This plate carries the upper bearings of a rice ball machine's cycle drive, and the machine's column. Datum: middle of the machine's rear; x runs rearward, y left, in mm. It lies level on six M4 spacers at (-326, ±60), (-192, ±106) and (-55, ±110); those at (-326, -60) and (-55, 110) have 6 mm spigots.

Bearings: 21 outside at (-263, 0) and (-112, ±36); 13 outside at (-183.4, 26.9). Motor: 24 pilot at (-44.3, -11.4), four M4 on a 49.5 square round (-44.3, -21.4). Press: 12 mm bush at (-162, 100), M6 spring rod at (-122, 102) pulling 63 N. M8 sensor at (-112, -60); 20 mm grommet at (-29, 91.5). Column, M4: (-96, ±94), (-51, ±94). Housing, M4 from above: (-332.7, 6.1), (-233.4, -63.4), (-222.9, 57.3), (-19, ±113). Room: y ±122. Yearly: 2,400.

The gears between these shafts only run well if their centres hold, so all the bearing seats belong in one flat plate. I use 3 mm galvanised sheet, 337 x 240 mm, cut by laser. It needs no bends and no die.

A laser edge is too rough for a bearing, so the 21 and 13 mm seats, the 24 mm motor pilot and the 12 mm bush hole are reamed in one jig. The sensor's hole is tapped M8 x 1 there too.

The two spigoted spacers get reamed 6 mm holes. They lie at opposite corners, 320 mm apart, so they fix the plate's turn as well as its place. The other four spacers have 4.5 mm clearance holes and cannot fight them.

The housing is screwed down from above, where no spanner reaches below. Those five holes are 5.4 mm, for clinch nuts pressed in from underneath. The two at (-19, ±113) set the plate's width. An M4 clinch nut needs about 7 mm from its centre to the edge, or the edge bulges and the nut holds less. A plate 238 mm wide would give them only 6 mm, so I make it 240 mm, to y ±120, which still leaves 2 mm of room on each side. The front corners are rounded at 25 mm.

CAD program (build123d, mm):

```python
"""Deck."""

import math
from build123d import *

FOOT_H = 10
SHELL_CUPS = [(-19, 113), (-19, -113)]
TABLE_X = -263
RAMP_TURN = 235
RAMP_SCREW_R = 70
PRESS_AT = (-162, 100)
PRESS_ROD_AT = (-122, 102)
PLATE_T = 2.5
DECK_T = 3
STANDOFF_L = 40
FLOOR_TOP = FOOT_H + PLATE_T
DECK_LOW = FLOOR_TOP + STANDOFF_L
STANDOFFS = [(x, side * y) for x, y in ((-326, 60), (-192, 106), (-55, 110)) for side in (-1, 1)]
PILLARS = [STANDOFFS[0], STANDOFFS[-1]]
TOE_SCREWS = [(x, side * 94) for side in (-1, 1) for x in (-96, -51)]
DECK_GROMMET = (-29, 91.5)
CLEAR = {2.2: 2.4, 2.9: 3.2, 3: 3.4, 3.5: 3.9, 4: 4.5}  # clearance holes
CLINCH = {3: (4.2, 6.3, 1.5), 4: (5.4, 7.9, 2)}  # self-clinching nuts: hole, body and height
MOTOR_OFFSET = 10
MOTOR_PITCH = 49.5
BEARINGS = {"F686": (6, 13), "F688": (8, 16), "F6801": (12, 21)}  # bore and outside; flanged, sealed
COARSE = 1.5
TIMING_TEETH = 48
COMB_SHAFT_AT, MOTOR_BEARING = (-112, 36), 20  # the cycle motor lies this many degrees left of the right comb shaft
GENEVA_C = 84
HOME_R = 24


def polar(radius, angle, centre=(0, 0)):
    return centre[0] + radius * math.cos(math.radians(angle)), centre[1] + radius * math.sin(math.radians(angle))


def heading(a, b):
    return math.degrees(math.atan2(b[1] - a[1], b[0] - a[0]))


def apex(a, from_a, b, from_b, side):
    """The point at these distances from a and b, left (1) or right (-1) of the line from a to b."""
    d = math.dist(a, b)
    return polar(from_a, heading(a, b) + side * math.degrees(math.acos((from_a**2 + d**2 - from_b**2) / (2 * from_a * d))), a)


def grid(pitch, centre=(0, 0)):
    return [(centre[0] + u * pitch[0] / 2, centre[1] + v * pitch[1] / 2) for u in (-1, 1) for v in (-1, 1)]


def mirrored(half):
    """A closed outline from its half at +y."""
    return half + [(u, -v, *r) for u, v, *r in half[::-1]]


TABLE_AT = (TABLE_X, 0)
LEFT_COMB, RIGHT_COMB = COMB_SHAFT_AT, (COMB_SHAFT_AT[0], -COMB_SHAFT_AT[1])
CYCLE_MOTOR = polar(COARSE * TIMING_TEETH, MOTOR_BEARING, RIGHT_COMB)
CYCLE_MOTOR_BODY = (CYCLE_MOTOR[0], CYCLE_MOTOR[1] - MOTOR_OFFSET)
CRANK_AT = apex(TABLE_AT, GENEVA_C, LEFT_COMB, COARSE * TIMING_TEETH, 1)
HOME_AT = polar(HOME_R, -90, RIGHT_COMB)
RAMP_SCREWS = [polar(RAMP_SCREW_R, RAMP_TURN + turn, TABLE_AT) for turn in (-60, 60, 180)]


def level(z):
    return Plane.XY.offset(z)


def outline(plane, corners):
    """A face through corners (u, v), or (u, v, radius) where they are rounded."""
    with BuildSketch(plane) as face:
        Polygon(*[c[:2] for c in corners], align=None)
        for radius in {c[2] for c in corners if len(c) > 2}:
            fillet([v for v in face.vertices() if any(c[2:] == (radius,) and math.dist(c[:2], (v.X, v.Y)) < 1e-4 for c in corners)], radius)
    return face.sketch


def discs(plane, d, *centres):
    with BuildSketch(plane) as face:
        with Locations(*(centres or [(0, 0)])):
            Circle(d / 2)
    return face.sketch


def cut(sketch, amount):
    extrude(sketch, amount=amount, mode=Mode.SUBTRACT)


def holes(plane, t, *rows):
    for d, centres in rows:
        cut(discs(plane, d, *centres), t)


def motor_screws(body):
    return grid((MOTOR_PITCH, MOTOR_PITCH), body)


def seat(size):
    return BEARINGS[size][1]


def standoff_holes():
    return (CLEAR[4], [at for at in STANDOFFS if at not in PILLARS]), (6, PILLARS)


with BuildPart() as deck:
    extrude(outline(level(DECK_LOW), mirrored([(-8, 120, 3), (-345, 120, 25)])), amount=DECK_T)  # 7 mm from the shell cups' clinch nuts to the edge
    holes(level(DECK_LOW), DECK_T, (CLINCH[4][0], RAMP_SCREWS + SHELL_CUPS), *standoff_holes(), (CLEAR[4], TOE_SCREWS + motor_screws(CYCLE_MOTOR_BODY)), (6.2, [PRESS_ROD_AT]), (8, [HOME_AT]), (12, [PRESS_AT]), (20, [DECK_GROMMET]),
          (seat("F686"), [CRANK_AT]), (seat("F6801"), [TABLE_AT, LEFT_COMB, RIGHT_COMB]), (24, [CYCLE_MOTOR]))

result = deck.part
```
